- Holds one end of the pin on which a mining loader's tilt lever swings.
- Pin: 180 mm, standing still in the boss. Worst load on the whole pin 3,180 kN, shared by two bosses.
- Welded into a 60 mm plate ear on the boom; the two ears must end up with their bores in line.
- The lever's eye, 350 mm wide and 290 mm across, turns between the two bosses with 1 mm of play at each side and rubs on their faces.
- The pin is kept from turning and sliding by a 12 mm plate on the outer face, held by two M16 × 35 bolts, 72 mm apart on a line 108 mm from the pin's axis.
- Grit, water, shock loads.
- 120 a year.

The 60 mm ear alone would bear 1,590 kN / (180 × 60 mm²) = 147 MPa and give the lever nothing but the plate's rolled face, scale and all, to rub on. A turned ring 80 mm long brings that down to 110 MPa and stands 10 mm proud on each side, which leaves room for the welds and a face that can be dressed.

The outside is 290 mm, like the eye that turns against it, so the thrust faces match. Material is S355, because it welds to the ear without trouble.

It goes in with 3 mm of stock in the bore. Both bosses are then bored to 180 mm in one pass, after the welding has done its pulling.

Two M16 threads, 38 mm deep, hold the keeper plate. They keep about 16 mm of metal to the bore. Both bosses have them, though only one is used, so that there is a single part.

The part in build123d (millimetres):

```python
"""Lever boss."""

from math import asin, atan2, cos, pi, sin
from build123d import *

PIN_D = 150
BOSS_L = 80
STEER_PIN_D = 80
LEVER_PIN_D = 180
LEVER_BOSS_D = 290
KEEPERS = {PIN_D: (63, 93, 36, 16), STEER_PIN_D: (31, 54, 26, 12), LEVER_PIN_D: (78, 108, 36, 16)}  # slot floor and bolt line from the axis, half the bolt pitch, thread


def level(z=0):
    return Plane.XY.offset(z)


def box(u0, u1, v0, v1, r=0):
    return [(u0, v0, r), (u1, v0, r), (u1, v1, r), (u0, v1, r)]


def contour(points):
    """A closed wire through corners (u, v), filleted corners (u, v, radius) and corners about a centre."""
    at = [Vector(p[0], p[1]) for p in points]
    hand = 1 if sum(a.cross(b).Z for a, b in zip(at, at[1:] + at[:1])) > 0 else -1
    circles = [(c, hand * p[2] if len(p) == 4 else 0) for c, p in zip(at, points)]
    ways = [atan2((d - c).Y, (d - c).X) - asin((s - r) / (d - c).length) for (c, r), (d, s) in zip(circles, circles[1:] + circles[:1])]
    for i, p in enumerate(points):
        if len(p) == 3 and p[2]:
            turn = (ways[i] - ways[i - 1] + pi) % (2 * pi) - pi
            radius, middle = p[2] if turn > 0 else -p[2], ways[i - 1] + turn / 2
            circles[i] = (at[i] + Vector(-sin(middle), cos(middle)) * (radius / cos(turn / 2)), radius)
    touch = lambda i, way: circles[i][0] + Vector(sin(way), -cos(way)) * circles[i][1]
    edges = []
    for i, (_, radius) in enumerate(circles):
        if radius:
            turn = (ways[i] - ways[i - 1]) % (2 * pi if radius > 0 else -2 * pi)
            edges.append(Edge.make_three_point_arc(touch(i, ways[i - 1]), touch(i, ways[i - 1] + turn / 2), touch(i, ways[i])))
        edges.append(Edge.make_line(touch(i, ways[i]), touch((i + 1) % len(at), ways[i])))
        assert edges[-1].tangent_at(0).dot(Vector(cos(ways[i]), sin(ways[i]))) > 0, f"the radii at {points[i]} leave no straight"
    return Wire(edges)


def outline(plane, points):
    """The sketch of one outline, facing as its plane does."""
    face = Face(contour(points))
    return plane * (face if face.normal_at().Z > 0 else -face)


def discs(plane, centres, d):
    return [plane * Face(Wire.make_circle(d / 2, Plane((u, v, 0)))) for u, v in centres]


def drill(plane, centres, d, depth):
    """Holes from a face down into the piece."""
    extrude(discs(plane, centres, d), -depth, mode=Mode.SUBTRACT)


def turned(profile, axis=Axis.Z, mode=Mode.ADD):
    """Revolves a profile of (radius, height) about an axis."""
    across = Plane(axis.position, z_dir=axis.direction).x_dir
    revolve(outline(Plane(axis.position, across, across.cross(axis.direction)), profile), axis, mode=mode)


def sleeve(bore, d, z0, z1, lead=0):
    """The profile of a ring, with a lead-in at every edge."""
    a, b = bore / 2, d / 2
    return [(a + lead, z0), (b - lead, z0), (b, z0 + lead), (b, z1 - lead), (b - lead, z1), (a + lead, z1), (a, z1 - lead),
        (a, z0 + lead)] if lead else box(a, b, z0, z1)


def keeper_bolts(d):
    _, line, half, _ = KEEPERS[d]
    return [(-half, line), (half, line)]


bore = LEVER_PIN_D
d = LEVER_BOSS_D
length = BOSS_L
pin = LEVER_PIN_D

with BuildPart() as p:
    turned(sleeve(bore, d, -length / 2, length / 2, 1))
    if pin:
        drill(level(length / 2), keeper_bolts(pin), KEEPERS[pin][3], 38)

result = p.part
```
